Four copper stems in a row at 163 mm pitch, three phases and their neutral, carry up to 1,443 A each through the 6.35 mm mild-steel cover of an oil-filled transformer, and the cover must not heat up round them; design the piece of cover that they pass, for 300 transformers a year. Each bushing needs a 70 mm hole, a flat seat of 110 mm diameter above and one of 100 mm below, and may be pulled sideways with 625 N at 238 mm above the cover, while the oil below presses with 30 kPa. From the middle of the row there is room for 333 mm to either side, 75 mm to the front and 105 mm to the rear, and the cover can be opened to suit.

Alternating current in a stem drives flux round it, and a mild-steel cover would carry that flux and heat up. Stainless steel 304 is practically non-magnetic. It costs more, so only the part round the stems is made of it.

One plate takes all four stems. Any path through the mild steel then encloses the three phases and the neutral together, whose currents add up to zero. Four separate discs would leave steel round each single stem.

The plate is 620 × 130 mm with 20 mm corners. That leaves at least 10 mm between the 110 mm seats and the weld round the edge. At 6.35 mm it is as thick as the cover and lies flush on both faces, so the bushings clamp on flat metal.

It is laser-cut, with four 70 mm holes, and painted with the cover. How it bears the side pull is to be tested on the complete terminals.

The model, in build123d:

```python
"""LV plate."""

from build123d import *

COVER_T = 6.35
LV_PITCH = 163
LV_HOLE = 70
LV_INSERT = (620, 130, 20)  # non-magnetic plate let into the cover: length, width, corner


def row(count, pitch):
    """Evenly spaced places about 0."""
    return [(k - (count - 1) / 2) * pitch for k in range(count)]


LV_XS = row(4, LV_PITCH)

with BuildPart() as part:
    with BuildSketch():
        RectangleRounded(*LV_INSERT)
        with Locations(*[(x, 0) for x in LV_XS]):
            Circle(LV_HOLE / 2, mode=Mode.SUBTRACT)
    extrude(amount=COVER_T)

result = part.part
```
